This is the housing that tilts in the fork of a welding robot and holds the last motor. Origin: where the tilt axis y crosses the tool axis x.

- Drive side: a reducer output, 50 mm in diameter, face at y = 42; eight M6 threads on a 30 mm circle, screwed from inside. A diamond pin at x = 20, z = 0 clocks it; the pin's 4 mm shank is pressed into the housing.
- Other side: a 42 × 7 mm bearing between y = −44 and −37, whose outer ring must slide.
- Front, at x = 72: an 82 × 94 mm plate (y × z) with M5 screws at y = ±22, z = ±39.5 and 6 mm dowels at z = ±40.
- Motor: 60 mm square, reaching back from the plate to x = −40, narrowing to 52 and then 42 mm round behind x = 14. Its plugs are fitted through the open bearing seat.
- Fork: 94 mm gap, floor at x = −82; tilt ±115°. At zero tilt a 6 mm setting key, pushed up from below at x = 0, bridges the cheek at y = −47 and the housing.
- Load: 20 kg, up to 282 mm from the tilt axis; drive peak 96 N m.
- 300 a year.

A motor room with seats on three sides suggests a cored casting, and at 300 a year I choose sand casting in A356, treated to T6 and milled on the functional faces.

Round the tilt axis the body is a barrel 108 mm in diameter and 90 mm wide, which leaves 2 mm to each fork cheek and turns freely in front of the fork's floor. A nose of 82 by 94 mm runs forward to the plate. The 64 mm square room gives the motor 2 mm a side, and it ends in a tapered round hollow at x = −43, 3 mm behind the encoder. Above and below the room stay 15 mm walls, which take the M5 threads and dowels.

The reducer bolts to a 5 mm web that is spot-faced from inside. The 42 mm bearing bore is longer than the bearing, so the ring can slide, and it opens straight into the room, which lets the plugs through.

The part in CadQuery (millimetres):

```python
"""Wrist body."""

import math
import cadquery as cq

DRAFT, LEAD_IN = 2, 0.5
PITCH = {5: 0.8}
CLEAR = {6: 6.6}
DOWEL_D = 6
SHANK_D = 4
ZERO_KEY = 6
ZERO_DEPTH = 4

WAVE5_FLANGE_T = 8
WAVE5_OUT = (50, 35)  # diameter, z of its end
WAVE5_OUT_RING = (8, 30, 6)
WAVE_OUT_DOWEL = [(20, 0)]
BELT_FLOOR = 69
BEARING_6806 = (30, 42, 7)  # its outer ring floats: the reducer's bearing locates the wrist
WRIST_HALF, J5_OUT_Y = 45, BELT_FLOOR + WAVE5_FLANGE_T - WAVE5_OUT[1]
WRIST_BARREL = [(0, -WRIST_HALF), (53, -WRIST_HALF), (54, 0), (53, WRIST_HALF), (0, WRIST_HALF)]
NOSE = (82, 94, 22)
NOSE_END = 72
NOSE_ROOM, NOSE_ROOM_X = (64, 64, 9), (-16, -43)
NOSE_SCREWS = [(22, 39.5), (-22, 39.5), (-22, -39.5), (22, -39.5)]
NOSE_DOWELS = [(0, 40), (0, -40)]


def drafted_section(width, bottom, top, radius):
    """A section across X whose top and bottom fall away from the parting at y = 0."""
    w, fall = width / 2, width / 2 * math.tan(math.radians(DRAFT))
    points = [(-w, bottom + fall), (0, bottom), (w, bottom + fall), (w, top - fall), (0, top), (-w, top - fall)]
    return cq.Sketch().polygon(points + points[:1]).vertices("<X or >X").fillet(radius)


def wrist_skin():
    barrel = cq.Sketch().polygon(WRIST_BARREL + WRIST_BARREL[:1]).vertices(">>X[1]").fillet(3)
    section = drafted_section(NOSE[0], -NOSE[1] / 2 - 0.5, NOSE[1] / 2 + 0.5, NOSE[2])
    nose = cq.Workplane("YZ").placeSketch(section).extrude(NOSE_END)
    # the seam between the barrel and the nose
    y, z = NOSE[0] / 2 + 0.5, NOSE[1] / 2 + 2
    seam = cq.selectors.BoxSelector((15, -y, -z), (NOSE_END - 5, y, z), boundingbox=True)
    return (
        cq.Workplane("XY")
        .placeSketch(barrel)
        .revolve(360, (0, 0, 0), (0, 1, 0))
        .union(nose)
        .edges(seam)
        .fillet(3)
    )


def wrist_room():
    back = (
        cq.Workplane("XY")
        .polyline([(NOSE_ROOM_X[1], 0), (NOSE_ROOM_X[1], 24), (-10, 31), (-10, 0)])
        .close()
        .revolve(360, (0, 0, 0), (1, 0, 0))
        .faces("<X")
        .edges()
        .fillet(4)
    )
    return (
        cq.Workplane("YZ", origin=(NOSE_ROOM_X[0], 0, 0))
        .rect(NOSE_ROOM[0], NOSE_ROOM[1])
        .extrude(NOSE_END + 10 - NOSE_ROOM_X[0])
        .edges("|X")
        .fillet(NOSE_ROOM[2])
        .faces("<X")
        .edges()
        .fillet(3)
        .union(back)
    )


body = wrist_skin().cut(wrist_room())

# J5 output seat
r = WAVE5_OUT[0] / 2
body = body.cut(
    cq.Workplane("XY")
    .polyline([(0, WRIST_HALF), (r + LEAD_IN, WRIST_HALF), (r, WRIST_HALF - LEAD_IN), (r, J5_OUT_Y), (0, J5_OUT_Y)])
    .close()
    .revolve(360, (0, 0, 0), (0, 1, 0))
)

# bearing seat
r, y = BEARING_6806[1] / 2, -WRIST_HALF - 1
body = body.cut(
    cq.Workplane("XY")
    .polyline([(0, y), (26, y), (26, y + 2), (r + LEAD_IN, y + 2), (r, y + 2 + LEAD_IN), (r, y + 26), (0, y + 26)])
    .close()
    .revolve(360, (0, 0, 0), (0, 1, 0))
)

# screws' seat
body = body.cut(
    cq.Workplane("XZ", origin=(0, J5_OUT_Y - 5 - 14, 0))
    .circle((BEARING_6806[1] - 1) / 2)
    .extrude(-14)
)

# J5 output screws
count, pcd, screw = WAVE5_OUT_RING
body = (
    body.copyWorkplane(cq.Workplane("XZ", origin=(0, J5_OUT_Y - 5, 0)))
    .polarArray(pcd / 2, 180 / count, 360, count)
    .hole(CLEAR[screw], 5)
)

# J5 output dowel
body = (
    body.copyWorkplane(cq.Workplane("XZ", origin=(0, NOSE_ROOM[0] / 2, 0)))
    .pushPoints(WAVE_OUT_DOWEL)
    .hole(SHANK_D, J5_OUT_Y - NOSE_ROOM[0] / 2)
)

# zero slot
start, end = WRIST_BARREL[2][0] - 7, WRIST_BARREL[2][0] + 4
body = body.cut(
    cq.Workplane("XZ", origin=(0, -WRIST_HALF, 0))
    .center(0, -(start + end) / 2)
    .slot2D(end - start, ZERO_KEY, 90)
    .extrude(-2 * ZERO_DEPTH)
)

# adapter screws, tapped, and dowels, reamed
nose_face = cq.Workplane("YZ", origin=(NOSE_END, 0, 0))
for spots, d, depth, drill_d, drill_depth in [
    (NOSE_SCREWS, 5, 13, 5 - PITCH[5], 13 + 3 * PITCH[5]),
    (NOSE_DOWELS, DOWEL_D, 11, DOWEL_D - 0.2, 11 + 1),
]:
    body = body.copyWorkplane(nose_face).pushPoints(spots).hole(d, depth)
    body = body.copyWorkplane(nose_face).pushPoints(spots).hole(drill_d, drill_depth)

result = body
```
